Job: close the back of a prosthetic ankle and press the foot's spring blade into its channel.

Heights are measured down from the channel's upper end; depths are measured forward from the housing's rear face.

1. The channel is 43.4 mm wide and 50 mm long, with 4.5 mm upper corners.
2. The blade's insulated rear face lies at a depth of 4.7 mm.
3. Two M6 × 45 socket screws pass through at heights of 10 and 22 mm. Their heads are 10 mm in diameter. The threads they enter start at a depth of 33 mm, and their holes end at 43 mm.
4. Each screw is tightened to 10 N m, about 8.3 kN.
5. The blade's upper end pushes backward with 7.9 kN at body weight, and double that in a stumble.
6. The plate should sit flush with the housing, except round the screws.
7. It is used in sea water, against an anodised aluminium housing.
8. 600 are made each year.

The plate has to spread two concentrated forces over the blade without bowing. I mill it from 6061-T6 flat bar and hard anodise it; the same metal as the housing avoids a corrosion couple between them.

A thickness of 4.7 mm brings it flush with the housing's rear face. It is 43 mm wide, which leaves 0.2 mm on each side of the channel, with the same gap at the top.

Under the screws a boss of 28 × 30 mm adds 4 mm. Stiffness goes with thickness cubed, so that zone is (8.7/4.7)³, about six times, as stiff for its width. The boss also sets the screws back: 37 mm of each lies free before the thread, and 8 mm engages, with the tip 2 mm short of the hole's end.

The holes are 6.6 mm, which clears the screws and leaves a wide seat under the 10 mm heads. Two set-ups reach everything.

CAD program (FreeCAD, mm):

```python
"""Backing plate, lying flat.

z = 0 is the housing's rear face, and z points backward, out of the channel. y points up the ankle; the channel's upper end is at y = -11.
Constants in X and Z are places in the ankle's own frame, x toward the toes and z up; its z becomes the plate's y.
"""

import FreeCAD as App
import Part
from FreeCAD import Vector

FOOT_Z = -61
BACK_X = -33
CHANNEL_TOP = -11
CHANNEL_PLAY = 0.2
SCREW_Z = (-21, -33)
BOSS_W, BOSS_L, BOSS_R, BOSS_H = 28, 30, 9, 4  # stiffens the backing plate under the screws' heads
PLATE_HOLE = 6.6  # ISO 273 medium, which leaves each head a wide seat
SHIM_T = 0.8
SHIM_RIM = 1
SHANK_X = -16.5
TANG_T, TANG_W, TANG_R = 11, 41, 5  # short inner plies thicken the blade's upper end from behind
SHANK_BACK_X = SHANK_X - TANG_T
PLATE_T = SHANK_BACK_X - SHIM_T - BACK_X
SCREWS = [(0, z) for z in SCREW_Z]


def upright_edges(shape):
    return [e for e in shape.Edges if e.BoundBox.ZLength > 0.1]


def laid_flat(top, bottom, thickness, play=0, corner=TANG_R):
    """The tang's shape with the screws on its y axis.

    The channel, the shims that insulate the blade and the backing plate share its shape.
    """
    width = TANG_W + 2 * play
    body = Part.makeBox(width, top - bottom, thickness, Vector(-width / 2, bottom, -thickness))
    upper = [e for e in upright_edges(body) if e.CenterOfMass.y > (top + bottom) / 2]
    return body.makeFillet(corner, upper)


def make_boss():
    middle = sum(SCREW_Z) / len(SCREW_Z)
    body = Part.makeBox(BOSS_W, BOSS_L, BOSS_H, Vector(-BOSS_W / 2, middle - BOSS_L / 2, 0))
    return body.makeFillet(BOSS_R, upright_edges(body))


plate = laid_flat(CHANNEL_TOP - CHANNEL_PLAY, FOOT_Z, PLATE_T, SHIM_RIM)
plate = plate.fuse(make_boss()).removeSplitter()
for x, y in SCREWS:
    plate = plate.cut(Part.makeCylinder(PLATE_HOLE / 2, PLATE_T + BOSS_H + 2, Vector(x, y, -PLATE_T - 1)))

result = plate
Part.show(result)
```
